This upright joins a seaplane drone's left float, its cross tubes and its wing. Origin: the front cross tube's axis at the pylon's middle plane; y aft, z up.

- Cross tubes, 22 mm: at y 0 and 118, from inboard, ending 14 past the middle. M6 bolts enter their ends, through steel sleeves 8 × 4. Leads leave by 12 × 24 slots on top, 14 inboard of the middle.
- Float deck: an arch 114 wide and 42 high, rising 1.5° aft. Its crest is at z −15 by y 44, with 10 mm peg holes at y 44 and 159.
- Motor housing on top at z 228: foot 274 × 50, M6 bolts at y 48 and 170, 18 mm plugs at y 20 and 146. It drains into the upright by 5 mm holes at y 80 and 200.
- Speed controller: plate 32 × 100 × 3, body 27 × 74 × 17, cooled by the airstream.
- Aluminium plate, 3 mm: on the upright's inboard face, round both tubes, held by 2.9 mm tapping screws at y 38 and 80.
- Loads: 65 N forward at z 273; 412 N up from the float; 200 N up from the wing.
- Salt spray, must drain; 20 a year.

Thrust at z 273 makes 65 × 0.273 = 18 N·m, which the two tubes take as a pair of 150 N forces. So each tube gets a bore 52 mm long, in a pad that stands out to 38 mm inboard of the middle plane.

The body is a streamlined shell of PA12 with 1.5 mm walls, sintered, sealed and painted. Sintering makes the pockets, bosses and inner walls in one piece without a tool. Two upright webs, 1.2 mm thick, stiffen the sides and divide it into three rooms, which empty by 4 mm weep holes. The floor follows the float's arch and is lowest along both side walls. With only one outboard hole a room, at y 70, z −18 and at y 175, z −10, salt water would stand about 7 mm deep in both the front and the middle room of a level aircraft. So the front room has a hole through each side at y −50, z −25, with its lower edge at the floor's lowest level, z −27. The middle room has the hole at y 175, and also drains forward through 6 mm notches at the floor, in both lower corners of the front web. The rear room's floor falls aft, so its hole lies near the trailing edge, at y 232, z −15; only a few drops stay behind it.

On top, M6 heat-set inserts sit in 17 mm bosses that ribs tie to both walls, and 13 mm pilots locate the motor housing. Underneath, the foot copies the float's deck for bonding, with two 9.6 mm pegs. The controller lies in a recess on the inboard side, its plate in the airstream. Behind it, a window 30 mm wide in the front web lets fingers reach the leads.

The model, in CadQuery:

```python
"""Left pylon: x points outboard, y aft, z up. The front cross tube's axis, z 0 in the brief, lies at z 250 here."""

import math
import cadquery as cq

SIDES = (1, -1)  # the speed controller's lower and upper screw
FIT = 0.1  # adhesive on a face or in a machined seat
SOCKET = 0.3  # play of a tube, pin or tab in a sintered or laser-cut hole
PRINT_WALL = 1.5
LEAN = 0.08  # both halves of a formed body lean in from their seam
FLOAT_Z, FLOAT_TRIM = 192, 1.5  # height of the float's seam at y 0; its rise toward the tail in degrees
FLOAT_LINES = [  # y, half beam, deck above the seam, keel below it
    (-172, 9, 7, 7),
    (-165, 19, 13, 17),
    (-140, 35, 24, 37),
    (-90, 49, 35, 55),
    (0, 57, 42, 65),
    (170, 56, 42, 68),
    (265, 50, 26, 53),
    (345, 41, 11, 33),
    (420, 28, 7, 15),
    (486, 9, 6, 5),
]
FLOAT_FULLNESS = (0.5, 0.65)  # deck, bottom
PYLON_LINES = [  # z, leading edge, trailing edge, half thickness
    (212, -112, 262, 43),
    (238, -82, 246, 33),
    (266, -32, 216, 28),
    (296, -10, 207, 25),
    (350, -8, 211, 25),
    (400, -7, 224, 25),
    (478, -6, 268, 25),
    (506, -6, 290, 25),
]
PYLON_TOP = 478
EDGE = 1.5  # half thickness of all trailing edges
BEAM_Y = (0, 118)
BEAM_Z = 250
BEAM_D = 22
BEAM_END = 14
BEAM_SLOT_W = 12
PAD_X = -38
PAD_R = 17
PLATE_SCREW_Y = (38, 80)
ESC, ESC_Y, ESC_Z, ESC_SEAT = (32, 100, 3), 58, 372, -19  # heat sink plate: width, length, thickness
ESC_BODY = (27, 74, 17)
ESC_SCREW = 44
PYLON_BOLT_Y, PYLON_PLUG_Y, PYLON_WEB_Y, PYLON_PILOT, PYLON_BOSS = (48, 170), (20, 146), (92, 190), 13, 17
PYLON_PLUG = (18, 20, 7)
NACELLE_DRAIN_Y = (80, 200)
WEEP_HOLES = [(-50, 225, 30), (-50, 225, -30), (175, 240, 10), (232, 235, 1)]  # y, z, inner end: one through each side of the front room, at its lowest corners, and one outboard for each other room
PEG_Y = (45, 160)
PEG_D = 10
CLEAR = {2: 2.4, 2.2: 2.6, 2.9: 3.3, 3: 3.4, 4: 4.5, 5: 5.5, 6: 6.6}
PILOT = {2.2: 1.7, 2.9: 2.3}  # thread-forming screws in PA12
INSERT_L, INSERT_HOLE = {3: 4, 4: 8.1, 6: 12.7}, {3: 4, 4: 5.6, 6: 8}  # heat-set inserts as sold; their knurls are 0.6 to 0.7 larger than these holes
LIMITER = (8, 6.2)


def faired(rows, at):
    """A table of offsets read at any station, on curves that pass through its rows and never overshoot them."""
    k = min(max(sum(r[0] <= at for r in rows) - 1, 0), len(rows) - 2)
    step = rows[k + 1][0] - rows[k][0]
    t = (at - rows[k][0]) / step
    rate = lambda i, j: (rows[i + 1][j] - rows[i][j]) / (rows[i + 1][0] - rows[i][0])

    def slope(i, j):
        p, q = rate(max(i - 1, 0), j), rate(min(i, len(rows) - 2), j)
        return 2 * p * q / (p + q) if p * q > 0 else 0

    return [(1 + 2 * t) * (1 - t) ** 2 * rows[k][j] + t * t * (3 - 2 * t) * rows[k + 1][j]
            + step * t * (1 - t) * ((1 - t) * slope(k, j) - t * slope(k + 1, j)) for j in range(1, len(rows[0]))]


def spaced(first, last, count, crowd=0.0):
    """Stations from first to last; crowd draws them together toward both ends."""
    shares = [k / (count - 1) for k in range(count)]
    return [first + (last - first) * (s - crowd * math.sin(2 * math.pi * s) / (2 * math.pi)) for s in shares]


def arch(half, height, fullness, t, lean=LEAN):
    """A point (x + iz) of an arch: t is 0 and 2 at its feet and 1 at its crown. Fullness 0.55 is an ellipse."""
    if t > 1:
        return -arch(half, height, fullness, 2 - t, lean).conjugate()
    a, d = complex(half, 0), complex(0, height)
    b, c = complex(half - min(lean * abs(height), 0.3 * half) * fullness, fullness * height), complex(fullness * half, height)
    if t < 0:
        return a + 3 * t * (b - a)
    return (1 - t) ** 3 * a + 3 * t * (1 - t) * ((1 - t) * b + t * c) + t ** 3 * d


def inset(shape, station, t, wall):
    """The point t of a section, moved to its left by a wall that is measured square to the lofted surface."""
    along = shape(station, t + 1e-4) - shape(station, t - 1e-4)
    inward = 1j * along / abs(along)
    taper = ((shape(station + 0.1, t) - shape(station - 0.1, t)) / inward).real / 0.2
    return shape(station, t) + inward * wall * math.hypot(1, taper)


def outline(points):
    """A wire of one spline through the points, closed by a straight line."""
    run = [cq.Vector(*p) for p in points]
    spline = cq.Edge.makeSpline(run, parameters=list(range(len(run))))
    return cq.Wire.assembleEdges([spline, cq.Edge.makeLine(run[-1], run[0])])


def lofted(sections):
    return cq.Workplane(obj=cq.Solid.makeLoft(sections))


def float_deck(y, t):
    half, crown, _ = faired(FLOAT_LINES, y)
    return arch(half, crown, FLOAT_FULLNESS[0], t)


def float_body(shape, wall=0.0):
    """The deck or the bottom of a hull, less a wall; it reaches a little past its seam."""
    sections = []
    for y in spaced(FLOAT_LINES[0][0] + wall, FLOAT_LINES[-1][0] - wall, 34, 0.85):
        points = [inset(shape, y, t, wall) for t in spaced(-0.1, 2.1, 23)]
        sections.append(outline([(p.real, y, p.imag) for p in points]))
    return lofted(sections)


def streamlined(front, rear, half, edge=EDGE):
    """Points (y + i thickness) round a symmetric NACA section."""
    form = lambda u: 2.969 * u ** 0.5 - 1.26 * u - 3.516 * u ** 2 + 2.843 * u ** 3 - 1.036 * u ** 4
    return [complex(front + (rear - front) * s * s, math.copysign(half * form(s * s) + edge * s ** 4, s)) for s in spaced(1, -1, 25)]


def pylon_body(low, high, wall=0.0):
    sections = []
    for z in spaced(low, high, max(4, round((high - low) / 14))):
        front, rear, half = faired(PYLON_LINES, z)
        points = streamlined(front + 2 * wall, rear - 5 * wall, half - wall, EDGE - wall / 2)
        sections.append(outline([(p.imag, p.real, z) for p in points]))
    return lofted(sections)


def on_float(body):
    """A body in the float's frame, moved to its place under the pylon."""
    return body.rotate((0, 0, 0), (1, 0, 0), FLOAT_TRIM).translate((0, 0, FLOAT_Z))


def station(y):
    """The plane across the pylon at y: x outboard, y up, z toward the nose."""
    return cq.Workplane("XZ", origin=(0, y, 0))


def rods(d, start, end, points):
    """Rods along x from start to end, at points (y, z)."""
    return cq.Workplane("YZ", origin=(start, 0, 0)).pushPoints(points).circle(d / 2).extrude(end - start)


def posts(d, low, high, ys):
    """Upright rods on the centre plane."""
    return cq.Workplane("XY", origin=(0, 0, low)).pushPoints([(0, y) for y in ys]).circle(d / 2).extrude(high - low)


def block(xs, ys, zs):
    return cq.Workplane("XY", origin=(xs[0], ys[0], zs[0])).box(
        xs[1] - xs[0], ys[1] - ys[0], zs[1] - zs[0], centered=False
    )


def bore(plane, d, depth, lead_in=0.5):
    """A bore down the -y of a plane, with its lead-in chamfer."""
    return (
        cq.Workplane(plane)
        .polyline([(0, 0.5), (0, -depth), (d / 2, -depth), (d / 2, -lead_in), (d / 2 + lead_in + 0.5, 0.5)])
        .close()
        .revolve(360, (0, 0, 0), (0, 1, 0))
    )


def pylon_pad(wall=0.0):
    width = 2 * (PAD_R - wall)
    return (
        cq.Workplane("YZ", origin=(PAD_X + 2 * wall, sum(BEAM_Y) / 2, BEAM_Z))
        .slot2D(BEAM_Y[1] - BEAM_Y[0] + width, width)
        .extrude(-PAD_X - 8)
    )


foot = PYLON_LINES[0][0]
beams = [(y, BEAM_Z) for y in BEAM_Y]
plate_screws = [(y, BEAM_Z) for y in PLATE_SCREW_Y]

room = (
    pylon_body(foot + 2, PYLON_TOP - 3, PRINT_WALL)
    .union(pylon_pad(PRINT_WALL))
    .cut(on_float(float_body(float_deck, -FIT - PRINT_WALL)))
    .cut(rods(BEAM_D + 6, -50, 50, beams))
    .cut(rods(7, PAD_X, PAD_X + 10, plate_screws))
    .cut(posts(PYLON_BOSS, PYLON_TOP - 18, PYLON_TOP, PYLON_BOLT_Y))
    .cut(posts(PYLON_PLUG[0] + 4, PYLON_TOP - 12, PYLON_TOP, PYLON_PLUG_Y))
)
for y in PYLON_BOLT_Y:  # ribs from the inserts' bosses to both walls
    room = room.cut(block((-40, 40), (y - 1.5, y + 1.5), (PYLON_TOP - 17, PYLON_TOP)))
room = room.cut(
    block(
        (-40, ESC_SEAT + 9),
        (ESC_Y - ESC[0] / 2 - 2, ESC_Y + ESC[0] / 2 + 2),
        (ESC_Z - ESC[1] / 2 - 2, ESC_Z + ESC[1] / 2 + 2),
    )
)
for y in PYLON_WEB_Y:
    web = (
        station(y)
        .moveTo(0, 350)
        .rect(120, 300)
        .pushPoints([*((0, z) for z in (262, 310, 370, 430)), (-26, 233), (26, 233)])  # the last two notch the front web's lower corners, so that the middle room drains forward
        .circle(4.5)
        .extrude(1.2)
    )
    room = room.cut(web)
# the middle room is reached through here when the speed controller is out
hatch = station(PYLON_WEB_Y[0]).moveTo(0, ESC_Z - 8).rect(30, 132).extrude(1.2).edges("|Y").fillet(12)
room = room.union(hatch)

pylon = (
    pylon_body(foot, PYLON_TOP)
    .union(pylon_pad())
    .cut(on_float(float_body(float_deck, -FIT)))
    .union(on_float(posts(PEG_D - 0.4, 36, 43, PEG_Y)))
    .union(posts(PYLON_PILOT, PYLON_TOP, PYLON_TOP + 2.5, PYLON_BOLT_Y))  # pilots in the motor housing, or nacelle
    .cut(room)
)
for y in BEAM_Y:
    socket = cq.Plane(origin=(PAD_X, y, BEAM_Z), xDir=(0, 1, 0), normal=(0, 0, 1))
    pylon = pylon.cut(bore(socket, BEAM_D + SOCKET, BEAM_END - PAD_X))
    pylon = pylon.cut(block((-20, -2), (y - BEAM_SLOT_W / 2, y + BEAM_SLOT_W / 2), (BEAM_Z, BEAM_Z + 14.5)))
pylon = (
    pylon.cut(rods(LIMITER[0] + SOCKET, 0, 50, beams))
    .cut(rods(14, BEAM_END + 4, 50, beams))
    .cut(rods(PILOT[2.9], PAD_X, PAD_X + 8, plate_screws))
)

# seat, body and screws of the speed controller
for width, length, xs in (
    (ESC[0] + 0.6, ESC[1] + 0.6, (ESC_SEAT - 20, ESC_SEAT)),
    (ESC_BODY[0] + 2, ESC_BODY[1] + 2, (ESC_SEAT, ESC_SEAT + 10)),
):
    pylon = pylon.cut(
        block(xs, (ESC_Y - width / 2, ESC_Y + width / 2), (ESC_Z - length / 2, ESC_Z + length / 2))
    )
pylon = pylon.cut(
    rods(PILOT[2.9], ESC_SEAT, ESC_SEAT + 7.5, [(ESC_Y, ESC_Z - side * ESC_SCREW) for side in SIDES])
)

pylon = pylon.cut(posts(INSERT_HOLE[6], PYLON_TOP + 2.5 - INSERT_L[6], PYLON_TOP + 2.5, PYLON_BOLT_Y))
pylon = pylon.cut(posts(CLEAR[6], PYLON_TOP + 2.5 - 17, PYLON_TOP + 2.5, PYLON_BOLT_Y))
for y in PYLON_PLUG_Y:
    pylon = pylon.cut(bore(cq.Plane.named("XZ", (0, y, PYLON_TOP)), PYLON_PLUG[0] + SOCKET, 13))
pylon = pylon.cut(posts(5, PYLON_TOP - 4, PYLON_TOP, NACELLE_DRAIN_Y))
for y, z, x in WEEP_HOLES:
    pylon = pylon.cut(rods(4, x, math.copysign(50, x), [(y, z)]))

result = pylon
```
